- Joins a drive tube to the first segment of a robot wrist and clamps that segment's bearing. Peak torque is 300 N m, both ways.
- Datum: the bearing's rear face; positions run to the rear, in mm.
- The bearing's inner ring has a 100 bore and is 108.5 outside; the outer ring must stay free. The segment's 99.99 journal ends at +4.
- In the journal's end, on an 89 circle: twelve M4 threads, 15 deep, from 15° at 30° steps, and four 5 mm spring pins at 0°, 90°, 180° and 270°, standing 10.5 proud.
- A spacer of 77.8 outside diameter ends at +22 and pushes back with about 4 kN.
- The tube's external spline has module 1, 72 teeth and 20°, and lies from +26 to +42. It must slide, so its teeth are cut 0.04 thinner.
- A 58.4 shaft turns inside, up to +24.
- Room: 118 diameter, to +55. Packed in grease.
- 400 a year.

Everything here is concentric, so the hub is turned from 42CrMo4, its spline is broached, and it is blackened.

The front rim presses on the bearing's inner ring. A ground 100.02 mm pilot, 5 mm deep, slips over the journal's end. The hub's inner face stops 1 mm short of the journal, so tightening always clamps the bearing first.

The screws only clamp, and the pins carry the torque: 300 / (4 × 0.0445) = 1.7 kN each. A 78 mm counterbore takes the spacer, and its shoulder at +22 passes 4 kN to twelve M4 screws, about 330 N apiece.

Outside, the flange is 106 mm. Behind the screw heads it steps down to 81 mm, which leaves 0.5 mm beside a 7 mm head. The spline runs from +22 to +42 and so covers the tube's 16 mm, less a 2.3 mm lead-in that helps the tube find it blind.

The model, in build123d:

```python
"""Roll hub. z runs to the rear, and the bearing's rear face, the brief's datum, lies at z = 68."""

import math
from typing import NamedTuple
from build123d import *

def sin(angle):
    return math.sin(math.radians(angle))


def cos(angle):
    return math.cos(math.radians(angle))


def polar(radius, angle):
    return radius * cos(angle), radius * sin(angle)


def ring(circle, count, first=0.0):
    return [polar(circle / 2, first + 360 * k / count) for k in range(count)]


def top(z, x=0.0, y=0.0):
    return Plane((x, y, z), (1, 0, 0), (0, 0, 1))


def under(z, x=0.0, y=0.0):
    return Plane((x, y, z), (1, 0, 0), (0, 0, -1))


class Facing(NamedTuple):
    """A milled plane: a ring between two diameters, or a rectangle."""
    plane: Plane
    size: tuple
    round: bool = True
    stock: float = 4.5
    corner: float = 1


class Bore(NamedTuple):
    """A round seat that runs into the metal from its plane; cored: the hole that is there before."""
    plane: Plane
    d: float
    depth: float
    cored: float = 0
    lead: float = 0.8


class Spigot(NamedTuple):
    """A round boss whose end lies in the plane; the metal round it is cleared to the diameter clear."""
    plane: Plane
    d: float
    depth: float
    clear: float
    lead: float = 0.8


class Holes(NamedTuple):
    """Like holes that start on a plane. kind: plain, tapped or reamed; head: a counterbore's diameter and depth; sink: a countersink's diameter; flare: the chamfer on a spot face's mouth, whose hole has its edge broken too."""
    plane: Plane
    points: list
    d: float
    depth: float
    kind: str = "plain"
    head: tuple = ()
    sink: float = 0
    flare: float = 0

    def places(self, lift=0.0):
        return [self.plane.location * Pos(x, y, lift) for x, y in self.points]


class Notches(NamedTuple):
    """Radial slots with round ends, evenly spaced from +X, that reach from one radius to another."""
    plane: Plane
    inner: float
    outer: float
    width: float
    depth: float
    count: int


PITCH = {3: 0.5, 4: 0.7, 5: 0.8, 6: 1, 8: 1.25, 10: 1.5, 12: 1.75, 14: 1.5, 16: 2, 20: 1.5, 25: 1.5}
CLEAR = {3: 3.4, 4: 4.5, 5: 5.5, 6: 6.6, 8: 9, 10: 11, 12: 13.5, 16: 17.5}
EDGE_BREAK = 0.4
HOUSING_78 = 39.01
ROLL_BEARING = (100, 125, 13)
DRAW = 1
JOURNAL_END = 72
HUB_PILOT = 50.01
ROOT_FACE, SEAL_RING_WIDTH = 47, 8  # the segment's shoulder, and the ring between it and the bearing
ROLL_FRONT = ROOT_FACE + SEAL_RING_WIDTH
ROLL_REAR = ROLL_FRONT + ROLL_BEARING[2]
SPLINE_TEETH = {4: 72, 5: 49, 6: 32}
ROLL_HUB_SHOULDER = 90
JOURNAL_SCREWS = ring(89, 12, 15)
JOURNAL_PINS = ring(89, 4)
SPRING_PIN_D = 5  # nominal diameter: that of the drilled hole
SPRING_PIN_L = 20  # length


def oblong(width, height, radius, x=0.0, y=0.0):
    with BuildSketch() as shape:
        with Locations((x, y)):
            RectangleRounded(width, height, radius)
    return shape.sketch


def pad(plane, shape, height, taper=0.0, edge=0.0):
    """The shape raised from a plane, with draft and a rounded top edge."""
    with BuildPart() as raised:
        extrude(shape, amount=height, taper=taper)
        if edge:
            fillet(raised.faces().sort_by(Axis.Z)[-1].edges(), edge)
    return plane.location * raised.part


def eased(profile):
    """A half section (r, z) in which a third number breaks that corner."""
    points = []
    for before, (r, z, *size), after in zip(profile[-1:] + profile[:-1], profile, profile[1:] + profile[:1]):
        for other in (before, after) if size else ():
            share = size[0] / math.dist((r, z), other[:2])
            points.append((r + (other[0] - r) * share, z + (other[1] - z) * share))
        if not size:
            points.append((r, z))
    return points


def turned(profile):
    with BuildPart() as round_part:
        with BuildSketch(Plane.XZ):
            Polygon(*eased(profile), align=None)
        revolve(axis=Axis.Z)
    return round_part.part


def tube(bore, outer, start, end):
    return turned([(bore / 2, start), (outer / 2, start), (outer / 2, end), (bore / 2, end)])


def cutter(feature):
    """What a machined feature takes away, about its own plane."""
    if isinstance(feature, Facing):
        return tube(*feature.size, 0, feature.stock) if feature.round else pad(Plane.XY, oblong(*feature.size, feature.corner), feature.stock)
    if isinstance(feature, Notches):
        with BuildSketch() as slots:
            with PolarLocations((feature.inner + feature.outer + feature.width) / 2, feature.count):
                SlotOverall(feature.outer + feature.width - feature.inner, feature.width)
        return pad(top(-feature.depth), slots.sketch, feature.depth)
    r, depth = feature.d / 2, feature.depth
    if isinstance(feature, Bore):
        mouth = [(r + feature.lead, 0), (r, -feature.lead)] if feature.lead else [(r, 0)]
        return turned([(0, 0), *mouth, (r, -depth), (0, -depth)])
    if isinstance(feature, Spigot):
        end = [(r, -feature.lead), (r - feature.lead, 0)] if feature.lead else [(r, 0)]
        return turned([(feature.clear / 2, 0), (feature.clear / 2, -depth), (r, -depth), *end])
    mouth, end = [(0, 0), (r, 0)], [(0, -depth)]
    if feature.head:
        mouth = [(0, 0), (feature.head[0] / 2, 0), (feature.head[0] / 2, -feature.head[1]), (r, -feature.head[1])]
    if feature.flare:
        mouth[1:2] = [(feature.head[0] / 2 + feature.flare, 0), (feature.head[0] / 2, -feature.flare)]
        mouth[-1] += (EDGE_BREAK,)
    if feature.sink:
        wide, sunk = feature.head or (feature.sink, 0)
        point = [(wide / 2, 0.3 * (wide - feature.sink) - sunk)] if feature.head else []  # of the drill that sinks the seat
        mouth = [(0, 1), (wide / 2, 1), *point, (feature.sink / 2, -sunk), (r, r - feature.sink / 2 - sunk)]
    if feature.kind == "tapped":
        pitch = PITCH[feature.d]
        end = [(r - pitch / 2, -depth), (r - pitch / 2, -depth - 2 * pitch), (0, -depth - 2 * pitch)]
    return turned([*mouth, (r, -depth), *end])


def machine(*features):
    """Cuts facings, seats and holes into the part that is being built."""
    tools = [(cutter(feature), feature.places() if isinstance(feature, Holes) else [feature.plane.location]) for feature in features]
    add([place * tool for tool, places in tools for place in places], mode=Mode.SUBTRACT)


def spring_pin_holes(plane, points):
    return Holes(plane, points, SPRING_PIN_D, SPRING_PIN_L / 2 + 0.5)


def teeth(module, count, backlash, addendum=1.0):
    """The outline of an involute gear of 20 degrees, with a tooth on +X."""
    pitch = module * count / 2
    base, root, tip = pitch * cos(20), pitch - 1.25 * module, pitch + addendum * module
    involute = lambda r: math.degrees(math.tan(math.acos(base / r)) - math.acos(base / r))
    half = lambda r: 90 / count - math.degrees(backlash / 2 / pitch) + involute(pitch) - involute(max(r, base))
    start = max(base, root)
    radii, edges = (start, 0.6 * start + 0.4 * tip, tip), []
    for k in range(count):
        middle = 360 * k / count
        for side in (-1, 1):
            edges.append(Edge.make_three_point_arc(*[polar(r, middle + side * half(r)) for r in radii]))
            if start > root:
                edges.append(Edge.make_line(*[polar(r, middle + side * half(r)) for r in (root, start)]))
        edges.append(Edge.make_three_point_arc(*[polar(tip, middle + side * half(tip)) for side in (-1, 0, 1)]))
        edges.append(Edge.make_three_point_arc(*[polar(root, middle + turn) for turn in (half(root), 180 / count, 360 / count - half(root))]))
    return Face(Wire(edges))


def spline_bore(axis):
    return SPLINE_TEETH[axis] / 2 - 1


def spline_hole(axis):
    """The section of a splined hub."""
    return teeth(1, SPLINE_TEETH[axis], 0, 1.2)


ROLL_HUB = [(HUB_PILOT, ROLL_REAR, 0.4), (53, ROLL_REAR), (53, 94, 0.5), (40.5, 94), (40.5, 110, 0.5), (spline_bore(4), 110, 2.3), (spline_bore(4), ROLL_HUB_SHOULDER), (HOUSING_78, ROLL_HUB_SHOULDER),
            (HOUSING_78, JOURNAL_END + DRAW, 0.5), (HUB_PILOT, JOURNAL_END + DRAW)]
ROLL_HUB_HOLES = Holes(top(94), JOURNAL_SCREWS, CLEAR[4], 94 - JOURNAL_END)
ROLL_PIN_HOLES = spring_pin_holes(under(JOURNAL_END + DRAW), JOURNAL_PINS)


def round_piece(profile, *features, bevel=None, cut=None, spline=None):
    with BuildPart() as piece:
        add(turned(profile))
        if features:
            machine(*features)
        if spline:
            extrude(spline, amount=200, both=True, mode=Mode.SUBTRACT)
        if cut:
            add(cut, mode=Mode.SUBTRACT)
        if bevel:
            add(bevel.gaps(), mode=Mode.SUBTRACT)
    return piece.part


def lift(z):
    return Pos(0, 0, z)


result = round_piece(ROLL_HUB, ROLL_HUB_HOLES, ROLL_PIN_HOLES, spline=spline_hole(4))
```
